Customers reach into a stainless pickup box to take their ice cream. One front corner of its roof has no wall below it and needs a support, which also holds a light curtain's receiver.

Datum: the box floor, and the front edge of the roof.
- Height from floor to roof: 215 mm.
- Receiver: 16 mm wide, centred 7 mm behind the datum edge, with M3 threads 31 and 185 mm up, on the inner side.
- A robot's fork enters beside the support, so it must end within 35 mm of the front edge.
- A sliding panel passes 6.5 mm outside the receiver's mounting face; screw heads are 1.65 mm high.
- Loads: 90 N down from the roof, and a 50 N sideways push by a hand.
- Wet cleaning, food nearby. 200 a year.

The receiver must keep its aim when a hand bumps the support, and there is almost no room outside it. A plain flat strip does it: 304, 3.04 mm thick and 24 mm wide, laser-cut and welded to floor and roof.

Outside the strip 3.5 mm remain before the sliding panel. With 1.65 mm screw heads, about 1.8 mm stay free. A flange turned outward would fill that gap.

A 50 N push at mid-height, with the ends taken as free to turn, gives 50 x 215 / 4 = 2690 N mm and 73 MPa, and the strip moves about 1 mm. The roof's 90 N is far below its buckling load of some 2300 N. Two 3.4 mm holes take the receiver's screws. At 24 mm wide, the strip stays well clear of the fork's way.

Customers' hands pass the strip, and edges left sharp from the laser could cut them. Its four long edges are therefore deburred and broken by 0.3 mm before it is welded in.

The part in build123d (millimetres):

```python
"""Box post. It props the roof's free corner and carries the light curtain's receiver.

It is built where it stands in the machine: the box floor is at z = 757 and the roof's front edge at y = 22, with y running to the rear.
The receiver's mounting face is at x = -294, and the inside of the box lies toward -x."""

from build123d import *

PLATE = 3.04
CLEAR = {3: 3.4, 4: 4.5, 5: 5.5, 6: 6.6, 8: 9}
EDGE_BREAK = 0.3  # on cut edges that a hand meets
X = Vector(1, 0, 0)
Y = Vector(0, 1, 0)
CUT = Mode.SUBTRACT
HATCH_AT = (-376, 865)
PICKUP_FLOOR = 757
PICKUP_ROOF = 975
PICKUP_FRONT = 22
PICKUP_CEILING = PICKUP_ROOF - PLATE
BOX_POST_X = HATCH_AT[0] + 82
BOX_POST_WIDE = 24
HAND_SENSOR_AT = (29, HATCH_AT[1])
HAND_SCREWS = 77


def plane(way, at):
    """The sketch plane square to an axis. Its coordinates are y, z for X; x, z for Y; x, y for Z."""
    return Plane.YZ.offset(at) if way == X else Plane.XZ.offset(-at) if way == Y else Plane.XY.offset(at)


def block(x, y, z, mode=Mode.ADD):
    with Locations((sum(x) / 2, sum(y) / 2, sum(z) / 2)):
        Box(abs(x[1] - x[0]), abs(y[1] - y[0]), abs(z[1] - z[0]), mode=mode)


def rounds(way, centres, d, between, mode=Mode.ADD):
    """Cylinders along an axis."""
    with Locations(*[plane(way, sum(between) / 2).location * Pos(c) for c in centres]):
        Cylinder(d / 2, abs(between[1] - between[0]), mode=mode)


def holes(way, centres, d, between):
    rounds(way, centres, d, between, CUT)


HAND_SCREW_AT = [(HAND_SENSOR_AT[0], HAND_SENSOR_AT[1] + z) for z in (-HAND_SCREWS, HAND_SCREWS)]

with BuildPart() as part:
    block((BOX_POST_X, BOX_POST_X + PLATE), (PICKUP_FRONT, PICKUP_FRONT + BOX_POST_WIDE), (PICKUP_FLOOR, PICKUP_CEILING))
    chamfer(part.edges().filter_by(Axis.Z), EDGE_BREAK)  # the four long edges; the ends are welded
    holes(X, HAND_SCREW_AT, CLEAR[3], (BOX_POST_X, BOX_POST_X + PLATE))

result = part.part
```
